Behind a dining cabinet, a wooden frame with an opening of 1,440 x 417 mm must be closed and kept square when someone pushes the cabinet sideways with 250 N. Around the opening runs a rebate 22 mm wide and 4 mm deep, with corners of 6 mm radius, and two uprights inside the opening lie flush with its floor. Nothing may stand proud of the frame's back; the inside is seen whenever the doors are open, and room humidity varies from 40 to 60%. The yearly need is 400.

A thin sheet that stays the same size in both directions suits this frame; a solid board this tall would swell and push the rebate apart. I choose 4 mm plywood, which fills the rebate's depth and ends flush. As a shear panel it is hardly loaded: 250 N over 1,483 x 4 mm is 0.04 MPa.

It is routed from sheet to 1,483 x 460 mm, which leaves 0.5 mm of play all round, with 6 mm corners to match the rebate.

Fourteen screws hold it, five along each long edge at 320 mm spacing and two at each end. They run along the middle of the rebate, 11 mm from the opening. The holes are 4 mm and countersunk to 7 mm, so the heads lie flush with the surface. The panel is painted dark brown and goes in after the case is lacquered.

CAD program (CadQuery, mm):

```python
"""Back panel."""

import cadquery as cq

RIGHT, LEFT = 1, -1
SIDES = (RIGHT, LEFT)
HEIGHT = 775
STONE_T = 18
FLOOR, CASE_TOP = 210, HEIGHT - STONE_T  # underside and top of the case
POST_X = 720
BACK_RAIL_H = 65
BACK_H = CASE_TOP - FLOOR
MUNTIN_H = BACK_H - 2 * BACK_RAIL_H
PANEL_T, REBATE, REBATE_R, PANEL_PLAY = 4, 22, 6, 0.5
PANEL_X, PANEL_Z = (-640, -320, 0, 320, 640), (-100, 100)  # its screws
SCREW_HOLE, SINK = 4, 7

PANEL_SCREWS = [(x, s * (MUNTIN_H + REBATE) / 2) for s in SIDES for x in PANEL_X] + [(s * (POST_X + REBATE / 2), z) for s in SIDES for z in PANEL_Z]

panel = (
    cq.Workplane("XY")
    .rect(2 * (POST_X + REBATE - PANEL_PLAY), MUNTIN_H + 2 * (REBATE - PANEL_PLAY))
    .extrude(-PANEL_T)
    .edges("|Z")
    .fillet(REBATE_R)
    .faces(">Z")
    .workplane(origin=(0, 0, 0))
    .pushPoints(PANEL_SCREWS)
    .cskHole(SCREW_HOLE, SINK, 90)
)

result = panel
```
